A ball screw drives the wedge that shuts a wafer press. Its bearing unit, with the motor behind it, has to stand at the right height over the press table, and this part carries it. Sizes in mm: x from the screw's axis, y back from the bearing unit's front face.
- The screw's axis lies 132 above the table.
- Bearing unit: axis 32 above its foot. The foot is 98 wide, 90 long and 12 thick, with holes for M6 at x ±41, y 15 and 70.
- Table: 20 thick steel, with M10 threads at x ±64, y 45.
- The press bed begins 135 in front of the unit.
- Thrust along the axis: 2.1 kN rated, 6.4 kN for short times, mostly pushing the unit away from the press.
- Clean air near open wafers: no flaking surface; wiped with isopropanol.
- Ten a year.

The bearing unit needs 132 − 32 = 100 of height under it, and must not rock when the wedge jams against its load. So the pedestal is one solid block: a body 100 wide and 90 long, as large as the unit's foot, on a base 156 wide and 20 thick.

At 6.4 kN the body bends with 6,400 × 112 / (100 × 90² / 6) = 5 N/mm². The two M10 screws hold it down against tilting with 6,400 × 132 / 45 / 2 = 9.4 kN each. That bends the base beside the body with 9,400 × 14 / (90 × 20² / 6) = 22 N/mm². Aluminium 6061-T6 takes both easily.

The base stands out 28 on each side, which gives the Ø16 screw heads 6 on either side. Four M6 threads, 18 deep, take the bearing unit.

It is milled from a block, foot first, and anodised, so it neither rusts nor flakes.

The part in build123d (millimetres):

```python
"""Pedestal.

The origin is on the table, under the screw's axis and the bearing unit's front face. y runs toward the press, so what lies back from that face has a negative y.
"""

from build123d import *

PRESS_Y = 1910
WEDGE_SCREW_Y = -365
PEDESTAL_H = 100
SUPPORT_L = 90
SUPPORT_HOLES = [(x, z) for x in (-41, 41) for z in (-15, -70)]
CLEAR = {3: 3.4, 4: 4.5, 5: 5.5, 6: 6.6, 8: 9, 10: 11, 12: 13.5, 36: 37}
X, Y, Z = Vector(1, 0, 0), Vector(0, 1, 0), Vector(0, 0, 1)
ADD, CUT = Mode.ADD, Mode.SUBTRACT
MIDDLE = [(0, 0)]


def about(size, middle=0):
    return middle - size / 2, middle + size / 2


def across(axis, at):
    return {"x": Plane.YZ.offset(at), "y": Plane.XZ.offset(-at), "z": Plane.XY.offset(at)}[axis]


def pull(sketch, axis, span, mode):
    extrude(sketch.sketch, amount=abs(span[1] - span[0]), dir={"x": X, "y": Y, "z": Z}[axis], mode=mode)


def bosses(axis, span, d, places=MIDDLE, bore=0, mode=ADD):
    with BuildSketch(across(axis, min(span))) as sketch:
        with Locations(*places):
            Circle(d / 2)
            if bore:
                Circle(bore / 2, mode=CUT)
    pull(sketch, axis, span, mode)


def holes(axis, span, d, places=MIDDLE):
    bosses(axis, span, d, places, mode=CUT)


def profile(axis, span, outline, mode=ADD):
    """An outline of corners (u, v) or (u, v, radius), extruded over span."""
    with BuildSketch(across(axis, min(span))) as sketch:
        Polygon(*[p[:2] for p in outline], align=None)
        for u, v, radius in (p for p in outline if len(p) == 3):
            fillet(sketch.vertices().sort_by_distance((u, v, 0))[0], radius)
    pull(sketch, axis, span, mode)


def both_sides(half):
    """A whole outline from its right half."""
    return half + [(-p[0], *p[1:]) for p in reversed(half)]


def pedestal_screws():
    return [(x, PRESS_Y + WEDGE_SCREW_Y - SUPPORT_L / 2) for x in about(128)]


with BuildPart() as pedestal:
    profile("y", (-SUPPORT_L, 0), both_sides([(78, 0), (78, 20), (50, 20), (50, PEDESTAL_H)]))
    holes("z", (PEDESTAL_H - 18, PEDESTAL_H), 6, SUPPORT_HOLES)
    holes("z", (0, 20), CLEAR[10], [(x, y - PRESS_Y - WEDGE_SCREW_Y) for x, y in pedestal_screws()])

result = pedestal.part
```
